This part closes the top of a cleanroom ceiling's fan filter unit, a sheet-metal box. Sizes in mm from the fan axis, x across, y along.

- Cover the walls' 575 x 1175 outline; their flanges have 3.3 holes at (±278.5, ±578.5), (±139, ±578.5), (278.5, 16), (-278.5, -16). A bead of polyurethane adhesive sealant runs along the flanges' inner edges.
- Hold two air guides at ±(30.5, 199.7) and ±(-134.4, 204.1), 3.3 holes.
- Let the 315 wheel out upward.
- Take a removable inlet ring (four M4 screws on the axes, 336 circle) and guard (M4 screws at x ±189, y 0 and ±150; tongues 12 x 0.76 at x -116 and -74, y 179.6).
- Pass M6 handle bolts at (±58.5, ±543.5), an M4 earth stud at (-160, 140) and a cable bush, 11.1 across with 10 flats, at (-166, 76).
- Hold 120 Pa inside; shed nothing.
- Weigh 4 kg at most.
- 3,000 a year.

The panel joins everything on the unit's top and has to stay light. I use 0.76 mm zinc-coated steel: 0.595 m² × 0.76 mm × 7.85 = 3.5 kg. At 1.2 mm it would weigh 5.6 kg. The zinc needs no paint that could flake.

It stays flat, because the walls already have flanges. A turret punch makes its many holes from a few tools.

The 320 mm opening passes the 315 mm wheel with 2.5 mm to spare all round. The ring's screw holes keep 5.7 mm of sheet between them and the opening.

The sheet is only about one M4 thread thick, so the removable parts get 4.5 mm clearance holes, for nuts beneath. Slots of 13.5 x 1.8 mm leave the guard's tongues 0.5 mm of play on each face. Two flats in the bush's hole stop it turning.

Inside pressure lifts the panel with 120 × 0.595 = 71 N, or 5 N on each of fourteen rivets. They carry that easily but can't seal the seam: along the sides they are up to 595 mm apart, and so thin a sheet would gape between them. The sealant closes the seam and bonds the panel between the rivets, so the panel must be laid on it wet, then riveted.

The model, in CadQuery:

```python
"""Top panel."""

import math

import cadquery as cq

LENGTH = 1175
WIDTH = 575
T = 0.76
EDGE = 9  # rivets from an edge
RIVET_HOLE = 3.3
M4_HOLE = 4.5
M6_HOLE = 6.6
SIDE_TOP_RIVETS = (EDGE - LENGTH / 2, -16, LENGTH / 2 - EDGE)
END_TOP_RIVETS = (-139, 139)
GUIDE_START = (50, 183)
GUIDE_LEGS = [(115, 160), (156, 200), (140, 245)]  # length, heading
GUIDE_FEET = (24, 78, 129)
GUARD = 360
GUARD_SCREWS = [(side * (GUARD / 2 + EDGE), y) for side in (-1, 1) for y in (-150, 0, 150)]
TONGUES = [(x, (GUARD - T) / 2) for x in (-116, -74)]
SLOT = (13.5, 1.8)
FAN_HOLE = 320
RING_PCD = 336
CABLE_AT = (-166, 76)
BUSH_D = 11.1
BUSH_FLATS = 10
EARTH_AT = (-160, 140)
HANDLE_PITCH = 117
HANDLE_IN = 44


def polar(radius, angle):
    a = math.radians(angle)
    return cq.Vector(radius * math.cos(a), radius * math.sin(a), 0)


RING_SCREWS = [polar(RING_PCD / 2, 90 * k) for k in range(4)]
HANDLE_BOLTS = [(side * HANDLE_PITCH / 2, end * (LENGTH / 2 - HANDLE_IN)) for end in (1, -1) for side in (-1, 1)]
GUIDE_PATH = [sum((polar(*leg) for leg in GUIDE_LEGS[:k]), cq.Vector(*GUIDE_START)) for k in range(len(GUIDE_LEGS))]
FEET = [
    start + polar(along, heading) + polar(EDGE, heading - 90)
    for start, (_, heading), along in zip(GUIDE_PATH, GUIDE_LEGS, GUIDE_FEET)
]
HALVES = (1, -1)
GUIDE_RIVETS = [(half * foot.x, half * foot.y) for half in HALVES for foot in FEET[:-1]]
TOP_RIVETS = [(half * (WIDTH / 2 - EDGE), -half * y) for half in HALVES for y in SIDE_TOP_RIVETS] + GUIDE_RIVETS
END_RIVETS = [(x, half * (LENGTH / 2 - EDGE)) for half in HALVES for x in END_TOP_RIVETS]


def bush_hole():
    flats = cq.Workplane("XY").rect(BUSH_FLATS, 2 * BUSH_D).extrude(-T)
    return cq.Workplane("XY").circle(BUSH_D / 2).extrude(-T).intersect(flats)


panel = (
    cq.Workplane("XY")
    .rect(WIDTH, LENGTH)
    .circle(FAN_HOLE / 2)
    .pushPoints(TONGUES)
    .rect(*SLOT)
    .extrude(-T)
    .cut(bush_hole().translate((*CABLE_AT, 0)))
)
for places, d in (
    (TOP_RIVETS + END_RIVETS, RIVET_HOLE),
    (HANDLE_BOLTS, M6_HOLE),
    ([EARTH_AT] + GUARD_SCREWS + RING_SCREWS, M4_HOLE),
):
    panel = panel.pushPoints(places).hole(d)

result = panel
```
